Design the coil that sits on one tooth of a twelve-tooth stator, with four in series a phase. Measured from the motor's axis, the tooth is 6 mm wide between radii of 22.5 and 33.75 mm and 45 mm long, lined with 0.25 mm film, and end saddles stand 3.6 mm beyond the steel. Neighbouring teeth stand at 30°, and a needle 1.5 mm wide must still pass between finished coils. At 1000 r/min each turn gives 0.119 V, and the coil must give 5.1 V. It carries 4.4 A steadily and 13.5 A for seconds, at about 130 °C. Both ends leave at the rear, through a board that lies from 8 to 9.2 mm beyond the stack. The end insulator's wall under this board begins at a radius of 33.5 mm, and a notch in it, 1.6 mm wide and 3.66 mm from the tooth's middle, takes the coil's start. 240,000 coils are wound in a year.

5.1 V at 0.119 V a turn takes 43 turns. I use 0.75 mm copper wire, 0.81 mm over its enamel, laid by needle directly on the tooth. At 4.4 A it carries 4.4 / 0.442 = 10 A/mm², which is high and relies on varnish and a tight winding to lead the heat away.

The slot widens towards the yoke, so the layers step back that way: 12, 12, 10, 6 and 3 turns, at a pitch of 0.82 mm. This leaves a lane of about 1.75 mm for the needle beside the next coil.

The innermost turns bend round a 1.2 mm radius at the saddles. Each turn steps to its next place on an end of the tooth, so the wires lie parallel in the slot. The start jogs one pitch outwards, clear of the turns above it. Both ends stand 10 mm beyond the stack, 0.8 mm through the board, for soldering.

The part in FreeCAD (millimetres):

```python
"""Coil.

x runs forwards along the slot from the stack's middle, y across the tooth, and z along the tooth towards the motor's axis, from a radius of 33.45.
"""

import math
import FreeCAD as App
import Part
from FreeCAD import Vector

SHEETS = 90
SHEET_T = 0.5
STACK_Z = 30
STACK_L = SHEETS * SHEET_T
STACK_MID, STACK_END = STACK_Z + STACK_L / 2, STACK_Z + STACK_L
TOOTH_W = 6
LINER_T = 0.25
LINER_OUT = 2.5
CHEEK_T = LINER_OUT + 0.1
SADDLE_H = CHEEK_T + 1
WALL_H = 8
ENAMELLED_D = 0.81
WIRE_PITCH = 0.82
COIL_CORNER_R = 1.2
LAYERS = ((0, 11), (12, 1), (0, 9), (6, 1), (0, 2))  # first and last place of each layer, from the yoke; they leave the needle a lane of 1.75
TAIL_JOG = 45  # the wire's start steps one place aside, into the insulator's notch
COIL_L = STACK_L + 2 * SADDLE_H
COIL_W = TOOTH_W + 2 * LINER_T
BOARD_T = 1.2
BOARD_Z = STACK_END + WALL_H
TAIL_END = BOARD_Z + BOARD_T + 0.8
WIRE_ENDS = [(STACK_MID - TAIL_END, -(COIL_W + WIRE_PITCH) / 2, -WIRE_PITCH / 2),
             (STACK_MID - TAIL_END, COIL_W / 2 + (len(LAYERS) - 0.5) * WIRE_PITCH, (LAYERS[-1][1] + 1.5) * WIRE_PITCH)]
JOG_R = WIRE_PITCH / 2 / (1 - math.cos(math.radians(TAIL_JOG)))
JOG_START = TAIL_END - STACK_END - CHEEK_T - 2 * JOG_R * math.sin(math.radians(TAIL_JOG))  # from the wire's start
Y, Z = Vector(0, 1, 0), Vector(0, 0, 1)


def winding():
    """The wire from its jog on, as quarter turns: (straight before it, radius, rise along the tooth), and the last straight.

    Each turn steps on in its second corner; a layer's last turn swings out to the next layer's first place in its fourth.
    """
    long, short = COIL_L - 2 * COIL_CORNER_R, COIL_W - 2 * COIL_CORNER_R
    quarters, reached = [], LAYERS[0][0]
    for layer, (first, last) in enumerate(LAYERS):
        r, way = COIL_CORNER_R + WIRE_PITCH * (layer + 0.5), 1 if last > first else -1
        if first != reached:  # over the layer below
            quarters[-2:] = [(long + WIRE_PITCH, r - WIRE_PITCH, 0), (short, r, (first - reached) * WIRE_PITCH)]
        elif layer:
            quarters[-1] = (short + WIRE_PITCH, r - WIRE_PITCH, 0)
        reached = last + way
        quarters += [(long, r, 0), (short, r, way * WIRE_PITCH), (long, r, 0), (short, r, 0)] * abs(reached - first)
    return [((long + STACK_L) / 2 + CHEEK_T, *quarters[0][1:]), *quarters[1:-2]], long / 2 + TAIL_END - STACK_MID


def turned(vector, axis, angle):
    return App.Rotation(axis, angle).multVec(vector)


def section(spot, heading, up=Z):
    """The wire's octagon, square to its heading."""
    side = heading.cross(up)
    r = ENAMELLED_D / 2 / math.cos(math.radians(22.5))
    angles = [math.radians(22.5 + 45 * i) for i in range(8)]
    points = [spot + up * (r * math.cos(a)) + side * (r * math.sin(a)) for a in angles]
    return Part.makePolygon(points + points[:1])


quarters, tail = winding()
spot, heading = Vector(*WIRE_ENDS[0]), Vector(1, 0, 0)
ring = section(spot, heading)
skin = [Part.Face(ring), *ring.extrude(heading * JOG_START).Faces]
spot = spot + heading * JOG_START
for way in (-1, 1):
    pivot = spot + turned(heading, Y, way * 90) * JOG_R
    skin += section(spot, heading, Y).revolve(pivot, Y * way, TAIL_JOG).Faces
    spot, heading = pivot + turned(spot - pivot, Y, way * TAIL_JOG), turned(heading, Y, way * TAIL_JOG)
for straight, radius, rise in [*quarters, (tail, 0, 0)]:
    skin += section(spot, heading).extrude(heading * straight).Faces
    spot = spot + heading * straight
    if radius:
        spoke = turned(heading, Z, -90) * radius
        centre = spot - spoke
        bend = [(centre + turned(spoke, Z, a) + Z * (rise * a / 90), turned(heading, Z, a)) for a in (0, 30, 60, 90)]
        if rise:
            skin += Part.makeLoft([section(*p) for p in bend], False, False, False, 8).Faces
        else:
            skin += section(*bend[0]).revolve(centre, Z, 90).Faces
        spot, heading = bend[-1]
skin.append(Part.Face(section(spot, heading)))

result = Part.Solid(Part.Shell(skin))
Part.show(result)
```
